To tension a robot's drive belt, a screw must push the motor's plate along the underside of a 5 mm aluminium bed, and this piece gives that screw its hold. Seen from the motor's axis at mid-adjustment, the plate is 7.5 mm thick, its edge is 30 mm away and it moves 2 mm either way; the bed has two M4 threads 39 mm away and 18 mm to each side, and the opening around it all is 79 mm wide and ends 59 mm away. The push is 70 N, through an M4 screw at the middle of the plate's edge, set once and rarely touched again; 600 pieces a year.

A small bar, 46 × 10 × 7.5 mm, does the whole job. It is as thick as the motor's plate, so a thread at half its thickness pushes the plate's edge squarely in the middle. That leaves 1.75 mm of metal above and below the M4 thread, which is ample for 70 N spread over 10 mm of engagement.

The push acts 3.75 mm below the bed and tries to tip the block with 70 × 3.75 = 0.26 N m. Two screws through 4.5 mm holes, 36 mm apart, hold it flat, and stand well clear of the jack thread between them. With the block's face 34 mm from the motor's axis, the plate keeps 2 mm of air at its nearest.

I mill it from 6061 bar. Only the thread's height matters, and a drilling jig sets that.

The model, in build123d:

```python
"""Jack block. Its origin is the middle of its lower face; z points up to the bed, and the motor's axis is at x = 39."""

from build123d import *

MOTOR_PLATE = (60, 75, 7.5)
JACK, JACK_SCREWS = (10, 46), 36  # its screw pushes the motor's plate out to 35 N a run: 70 N on a shaft that may carry 75
CLEAR = {2.5: 2.9, 3: 3.4, 4: 4.5, 5: 5.5, 6: 6.6}
DOWN = (0, 0, -1)
LEFT = (-1, 0, 0)
ADD, CUT = Mode.ADD, Mode.SUBTRACT
HANGING = (Align.CENTER, Align.CENTER, Align.MAX)


def seat(point, up, across=None):
    """The place of a screw's head, of a hole's mouth or of a panel fitting."""
    return Location(Plane(origin=point, x_dir=across, z_dir=up))


def seats(points, up, frame=Location(), across=None):
    return [frame * seat(point, up, across) for point in points]


def half(size):
    return -size / 2, size / 2


def block(xs, ys, zs, mode=ADD):
    with Locations((sum(xs) / 2, sum(ys) / 2, sum(zs) / 2)):
        Box(abs(xs[1] - xs[0]), abs(ys[1] - ys[0]), abs(zs[1] - zs[0]), mode=mode)


def drill(points, up, d, depth):
    with Locations(*seats(points, up)):
        Cylinder(d / 2, depth, align=HANGING, mode=CUT)


with BuildPart() as jack:
    block(half(JACK[0]), half(JACK[1]), (0, MOTOR_PLATE[2]))
    drill([(0, y, 0) for y in half(JACK_SCREWS)], DOWN, CLEAR[4], MOTOR_PLATE[2])
    drill([(-JACK[0] / 2, 0, MOTOR_PLATE[2] / 2)], LEFT, 4, JACK[0])

result = jack.part
```
